The front of the drone's hull needs a wall that props the battery tray and keeps the two side panels apart. Take x from the centreline and z from the floor, in mm.

The wall stands on the lower deck at z = 120 and reaches the tray's underside at z = 189. The side panels' inner faces are at x = ±64. Both deck and tray have slots at x = ±42 for 2 mm sheet, 10 long; the deck is 1.5 thick, the tray 2.

Two battery plugs are pushed by hand through the wall into sockets just behind it. Each plug is 15.5 wide and 8.2 high, centred at x = -49 and -28, z = 135.7. A braided nine-wire camera lead also passes, at x = 16, z = 146. It is used outdoors in dry weather.

A flat panel does all of this: it props the tray on edge and needs no screws. I rout it from 2 mm phenolic laminate, which also insulates beside the battery sockets.

The panel is 127.8 mm wide, so it slips between the side panels with 0.1 mm at each end. Two tabs at the top and two at the bottom enter the slots. They are as long as the tray and deck are thick, so nothing stands proud. Round reliefs at their roots let the edges seat.

Both plugs share one 41 x 13 window. Two separate ones would leave a bar of less than 5.5 mm between them, just where the plugs go in. The window clears the plugs by about 2.3 mm all round. The camera lead has its own 16 x 12 opening with rounded corners.

The part in build123d (millimetres):

```python
"""Bulkhead, drawn lying flat: x from the centreline, y up from the floor (the brief's z), z through the thickness."""

from build123d import *

PLATE, HULL_PLATE = 2, 1.5
TAB = 10
SLOT_PLAY = 0.1
RELIEF = 1.8  # cutter relief at the roots of tabs
SIDES = (-1, 1)
DECK_Z = 120
POST_L = 40
TOP_Z = DECK_Z + POST_L
BAY_Z = TOP_Z + HULL_PLATE
BAY_H = 27.5
TRAY_Z = BAY_Z + BAY_H
WALL_X = 65
BULKHEAD_TABS = (-42, 42)
BOARD_T = 1.6
SPACER_L = 10
POWER_Z = DECK_Z + SPACER_L
XT60_H = 8.2
SOCKET_XS = (-49, -28)
SOCKET_Z = POWER_Z + BOARD_T + XT60_H / 2
GIMBAL_FEED = (16, -48)
GIMBAL_WAY_Z = 146


def both_sides(half):
    return half + [(-x, y) for x, y in reversed(half) if x]


def outline(points, radius, mode=Mode.ADD):
    """A polygon with rounded corners."""
    face = Face(Wire.make_polygon([Vector(p) for p in points]))
    face = face.fillet_2d(radius, face.vertices())
    add(face if face.normal_at().Z > 0 else -face, mode=mode)


def holes(points, d):
    with Locations(*points):
        Circle(d / 2, mode=Mode.SUBTRACT)


def windows(points, w, h, radius=2):
    with Locations(*points):
        RectangleRounded(w, h, radius, mode=Mode.SUBTRACT)


def tabs(points, length=PLATE):
    """Tabs on edges that run along x, with a relief at each root."""
    with Locations(*points):
        Rectangle(TAB, 2 * length)
    holes([(x + s * (TAB + RELIEF) / 2, y) for x, y in points for s in SIDES], RELIEF)


half = WALL_X - PLATE / 2 - SLOT_PLAY
with BuildPart() as plate:
    with BuildSketch():
        outline(both_sides([(half, DECK_Z), (half, TRAY_Z)]), 1)
        tabs([(x, TRAY_Z) for x in BULKHEAD_TABS])
        tabs([(x, DECK_Z) for x in BULKHEAD_TABS], HULL_PLATE)
        windows([(sum(SOCKET_XS) / 2, SOCKET_Z)], 41, 13)
        windows([(GIMBAL_FEED[0], GIMBAL_WAY_Z)], 16, 12, 3)  # gimbal feed
    extrude(amount=PLATE)

result = plate.part
```
